As a switch opens, springs fling its pole shaft round by 55°. An oil damper must stop it without a bounce; this arm on the shaft strikes the damper.

**Interfaces, from the shaft's axis**
- Shaft 20 mm in diameter.
- The damper stands upright, 51.5 mm in front, its rod pointing down. The rod's end has a flat 7 mm across.
- The rod's end is 23.5 mm above the axis when struck and 35 mm above it at rest, 13° later.

**Load**
- An estimated 10 J at each opening, over those 11.5 mm; 10,000 openings.

**Room**
- The casing's wall is level with the axis. Behind it lies a niche for the arm's root: 14 mm along the shaft, 31 high and 15.5 deep.

**Quantity**
- 2000 a year.

Stopping 10 J in 11.5 mm takes 10 / 0.0115 = 870 N on average. The arm is therefore a solid 8 mm plate of S355, laser-cut and welded to the shaft; 2000 a year wouldn't repay a die.

Its nose is a 7 mm radius centred 56 mm from the shaft's axis. In the last 13° that centre moves from 2 mm in front of the damper's axis to 3 mm behind it, so the round always bears on the rod's 7 mm flat and pushes almost straight.

The plate tapers from 28 mm at the shaft to 14 at the nose, as the bending does. Beside the bore it is 25.7 mm deep, 46 mm from the blow: 870 × 46 / 880 mm³ = 45 MPa, low enough for 10,000 blows.

The root's 14 mm radius leaves about 4 mm of steel round the 20.1 mm bore, and clears the niche's floor by 1.5 mm in every position.

The model, in CadQuery:

```python
"""Damper arm."""

import math
import cadquery as cq


def polar(radius, degrees, place=(0, 0)):
    way = math.radians(degrees)
    return (place[0] + radius * math.cos(way), place[1] + radius * math.sin(way))


SHAFT_D = 20
LOBE_T = 8
BRAKE_LENGTH = 56
BRAKE_ANGLE = 150
BRAKE_ARM = polar(BRAKE_LENGTH, BRAKE_ANGLE)
BRAKE_HUB = 14
BRAKE_NOSE_R = 7

# The sides are tangent to the hub and the nose, at this angle either side of the arm
spread = math.degrees(math.acos((BRAKE_HUB - BRAKE_NOSE_R) / BRAKE_LENGTH))
low, high = BRAKE_ANGLE - spread, BRAKE_ANGLE + spread

# Side view (y, z), extruded along x
result = (
    cq.Workplane("YZ")
    .moveTo(*polar(BRAKE_HUB, high))
    .threePointArc(polar(BRAKE_HUB, BRAKE_ANGLE + 180), polar(BRAKE_HUB, low))
    .lineTo(*polar(BRAKE_NOSE_R, low, BRAKE_ARM))
    .threePointArc(
        polar(BRAKE_NOSE_R, BRAKE_ANGLE, BRAKE_ARM),
        polar(BRAKE_NOSE_R, high, BRAKE_ARM),
    )
    .close()
    .moveTo(0, 0)
    .circle((SHAFT_D + 0.1) / 2)
    .extrude(LOBE_T)
)
```
